Service staff reach the plugs of a robot's drive electronics through a small opening in each side wall. It needs a lid that survives kicks and passing pallets.

- Opening: 134 x 38 mm with 2.5 mm corners, in a painted steel wall 5 mm thick.
- Two lugs behind it have their faces level with the wall's inner face. Each has an M5 thread, 59 mm to either side of the opening's centre, on its long axis.
- Nothing may stand out from the wall's outer face.
- It is fitted and removed from outside with one hand tool.
- Surroundings: dry and dusty, 5 to 40 °C.
- Yearly need: 600.

Nothing may stand proud of the wall, so the lid goes into the opening and rests on the lugs. That leaves 5 mm of depth. A 4 mm plate ends 1 mm below the wall's face, where a scraping pallet can't catch its edge.

The screws must be sunk as well. An M5 countersunk head takes about 2.9 mm, which 4 mm holds with sound metal under it.

The outline is 133 x 37 mm with 2 mm corners, which leaves 0.5 mm all round for paint and for welded lugs that sit slightly off. S235 is enough for a short plate held at both ends. It is cut by laser, countersunk, tumbled to take off the sharp edges, and powder coated.

CAD program (build123d, mm):

```python
"""Hatch."""

from build123d import *

SIDES = (1, -1)  # right, left
CLEAR = {3: 3.4, 4: 4.5, 5: 5.5, 6: 6.6, 8: 9}  # clearance holes
SUNK_HEAD = 2.24  # ISO 10642 head, in screw diameters
HATCH = (134, 38)
HATCH_T = 4
HATCH_SCREW = 59


def aim(at, way, x=None):
    """A place whose z points along way."""
    return Plane(at, x_dir=x, z_dir=way).location


def on_face(points, z, way=1):
    return [aim((x, y, z), (0, 0, way)) for x, y in points]


def drill(places, d, depth):
    """Holes that go in against each place's z."""
    with Locations(*places):
        Cylinder(d / 2, depth, align=(Align.CENTER, Align.CENTER, Align.MAX), mode=Mode.SUBTRACT)


def countersink(places, m, depth):
    drill(places, CLEAR[m], depth)
    with Locations(*places):
        Cone(CLEAR[m] / 2, SUNK_HEAD * m / 2, (SUNK_HEAD * m - CLEAR[m]) / 2, align=(Align.CENTER, Align.CENTER, Align.MAX), mode=Mode.SUBTRACT)


with BuildPart() as hatch:
    with BuildSketch():
        RectangleRounded(HATCH[0] - 1, HATCH[1] - 1, 2)
    extrude(amount=HATCH_T)
    countersink(on_face([(e * HATCH_SCREW, 0) for e in SIDES], HATCH_T), 5, HATCH_T)

result = hatch.part
```
